Two kinds of shaft end on a lifting vehicle need the same small stop, four on the lift and two on the drive wheels: 1,200 a year. Take the shaft's end face as zero; each has a central M6 thread.

On the lift, a bronze nut with a 21 mm mouth climbs a 20 mm screw and must not run off the top. One belt turns all four screws, so the first nut to reach its stop can push with the lift's whole 5,000 N. The nut carries a plate whose 30 mm hole passes round the stop, and a turning deck sweeps 8 mm above zero. On the drives, the stop holds a keyed hub on a 20 mm shaft. The hub's end face is 29 mm across, inside its chamfer, and stands 1 mm beyond zero, and a wheel with a 30 mm bore must slide over the stop.

Both places limit the diameter to less than 30 mm, so one disc of 27 mm serves them. It overlaps the nut's 21 mm mouth by 3 mm all round and leaves 1.5 mm to the plate's hole and the wheel's bore. The nut bears on π/4 x (27² - 21²) = 226 mm², so 5,000 N presses with 22 MPa, which bronze still bears easily.

The deck decides the height. A 5 mm disc leaves 3 mm under it, which a normal screw head would use up. The hole is therefore countersunk for an M6 screw that ends flush. At the top of the lift the disc turns against the still nut, whose drag works to undo that screw, so it is set with thread lock. On the wheel, the 1 mm step lets the disc clamp the hub before it reaches the shaft.

It is turned from C45 bar and parted off. Only the countersink gives it a direction: it faces outward.

The model, in CadQuery:

```python
"""Nut retainer."""

import cadquery as cq

CLEAR = {3: 3.4, 4: 4.5, 5: 5.5, 6: 6.6, 8: 9.0}
SINK = 2.24  # ISO 10642 head diameter over thread diameter

RETAINER_D = 27
RETAINER_T = 5


def countersunk(wp, size):
    """Holes for ISO 10642 screws, their heads flush."""
    return wp.cskHole(CLEAR[size], SINK * size, 90)


disc = cq.Workplane("XY").circle(RETAINER_D / 2).extrude(RETAINER_T)
disc = countersunk(disc.faces(">Z").workplane(), 6)

result = disc
```
